Please design the visible cover of a small key lock for kitchens. It closes permanently on an ABS plate and keeps a cast lock body in place.

Heights count from the plate's face; x and y from its centre.

- The plate has a recess 20.8 × 40.3 mm inside a rim 2.5 mm high, with a round end at −y and rounded corners at +y.
- The lock body is 16.4 mm wide, runs from y −18 to 14.5 and is 18.2 mm high. Castings may come out 0.2 mm taller.
- A key plug with a 14 mm face turns at x 0, y −10.5. Its face is at 20.3 mm and should stand slightly proud.
- A 6.5 mm pin enters from +x at y 8, height 11.5. Its 11 mm shoulder stops against the cover's side at x 10.2. The lock body guides the pin; the cover must not.

A 200 N tug away from the plate pulls the body against the cover. We build 200,000 a year.

A black shell that joins an ABS plate for good suggests moulded ABS, welded ultrasonically. The outline is 20.5 × 40 mm, which leaves 0.15 mm a side in the recess. The height is 20 mm, so the plug's face stands 0.3 mm proud. Walls are 1.8 mm at the foot and the roof is 1.5 mm. An energy director 0.3 mm high runs under the foot.

The body's height could spoil that weld. The roof therefore clears a nominal body by 0.3 mm, and four pips fill the gap. On a tall casting they crush and the foot still seats.

Two ribs, 0.1 to 0.3 mm from the body's flat end, keep it in the round end of the shell.

The pin's hole is 7.5 mm, 0.5 mm clear of the pin a side, so a sideways pull doesn't load the plastic there. It needs the mould's only side core. The plug's hole is 14.5 mm at its narrow end and opens outwards for draft.

CAD program (FreeCAD, mm):

```python
"""Housing. An even shell. Four pips hold the lock body down, and crush so that the weld can always close."""

import math

import FreeCAD as App
import Part
from FreeCAD import Vector

INNER_R = 0.5
DRAFT = 1
CORE_DRAFT = 0.6
PLAY = 0.1
DIRECTOR_W, DIRECTOR_TIP, DIRECTOR_H = 0.5, 0.1, 0.3  # energy director of the ultrasonic weld
HOUSING_W, HOUSING_L, HOUSING_H, HOUSING_R, HOUSING_EDGE = 20.5, 40, 20, 7, 1.2
PLUG_Y, PIN_Y, PIN_Z, HOLE_GAP = -10.5, 8, 11.5, 0.25
HOUSING_WALL, END_RIB_X, END_RIB_T = 1.8, 3, 1
PIP_D, PIP_TIP, PIP_H, PIP_X, PIP_Y = 1, 0.4, 0.3, 7, (-5, 13.3)  # crush pips under the roof
ENTRY_D = 7.5  # clears the pin, so that only the lock body carries it
BODY_FRONT = 14.5
BODY_Z = 3.5
BARREL_MOUTH = 8
FACE_D = 14
SEAT_Z = HOUSING_H - HOUSING_WALL  # top of the lock body
ROOF_Z = SEAT_Z + PIP_H
ROUND_Y = (HOUSING_W - HOUSING_L) / 2


def housing_outline(grow=0, z=0):
    x, y, r = HOUSING_W / 2 + grow, HOUSING_L / 2 + grow, HOUSING_R + grow
    bulge = r * math.sqrt(0.5)

    def line(a, b):
        return Part.LineSegment(Vector(*a, z), Vector(*b, z)).toShape()

    def arc(a, b, c):
        return Part.Arc(Vector(*a, z), Vector(*b, z), Vector(*c, z)).toShape()

    return Part.Wire(
        [
            arc((-x, ROUND_Y), (0, ROUND_Y - x), (x, ROUND_Y)),
            line((x, ROUND_Y), (x, y - r)),
            arc((x, y - r), (x - r + bulge, y - r + bulge), (x - r, y)),
            line((x - r, y), (r - x, y)),
            arc((r - x, y), (r - x - bulge, y - r + bulge), (-x, y - r)),
            line((-x, y - r), (-x, ROUND_Y)),
        ]
    )


def drafted_block(grow, height, draft, edge_r):
    """The housing's outline drawn up with draft, its top edge rounded"""
    top_grow = grow - height * math.tan(math.radians(draft))
    block = Part.makeLoft([housing_outline(grow), housing_outline(top_grow, height)], True, True)
    top = max(block.Faces, key=lambda face: face.CenterOfMass.z)
    return block.makeFillet(edge_r, top.Edges)


def energy_director(outline, wall):
    """The ridge under the housing's foot, which starts the melt and sinks into the plate until the foot seats"""
    outer, inner = [
        Part.makeLoft(
            [
                outline((side * width - wall) / 2, z)
                for z, width in ((0, DIRECTOR_W), (-DIRECTOR_H, DIRECTOR_TIP))
            ],
            True,
            True,
        )
        for side in (1, -1)
    ]
    return outer.cut(inner)


def pin_entry():
    return Part.makeCylinder(
        ENTRY_D / 2, HOUSING_W, Vector(BARREL_MOUTH, PIN_Y, PIN_Z), Vector(1, 0, 0)
    )


def rib_section(grow, z):
    x, y = (END_RIB_T + grow) / 2, (HOUSING_R + grow) / 2
    mid_y = BODY_FRONT + 2 * PLAY + HOUSING_R / 2
    corners = [(-x, -y), (x, -y), (x, y), (-x, y), (-x, -y)]
    return Part.makePolygon([Vector(END_RIB_X + dx, mid_y + dy, z) for dx, dy in corners])


# two ribs keep the lock body in the round end
rib_grow = 2 * SEAT_Z * math.tan(math.radians(CORE_DRAFT))
rib = Part.makeLoft([rib_section(0, BODY_Z), rib_section(rib_grow, BODY_Z + SEAT_Z)], True, True)
ribs = [rib, rib.mirror(Vector(0, 0, 0), Vector(1, 0, 0))]
pips = [
    Part.makeCone(PIP_TIP / 2, PIP_D / 2, PIP_H, Vector(x, y, SEAT_Z))
    for x in (PIP_X, -PIP_X)
    for y in PIP_Y
]
room = drafted_block(-HOUSING_WALL, ROOF_Z, CORE_DRAFT, INNER_R)
for solid in ribs + pips:
    room = room.cut(solid)

plug_r = FACE_D / 2 + HOLE_GAP
plug_hole = Part.makeCone(
    plug_r,
    plug_r + HOUSING_H * math.tan(math.radians(DRAFT)),
    HOUSING_H,
    Vector(0, PLUG_Y, ROOF_Z - INNER_R),
)
housing = (
    drafted_block(0, HOUSING_H, DRAFT, HOUSING_EDGE)
    .fuse(energy_director(housing_outline, HOUSING_WALL))
    .cut(room)
    .cut(pin_entry())
    .cut(plug_hole)
    .removeSplitter()
)

result = housing
Part.show(result)
```
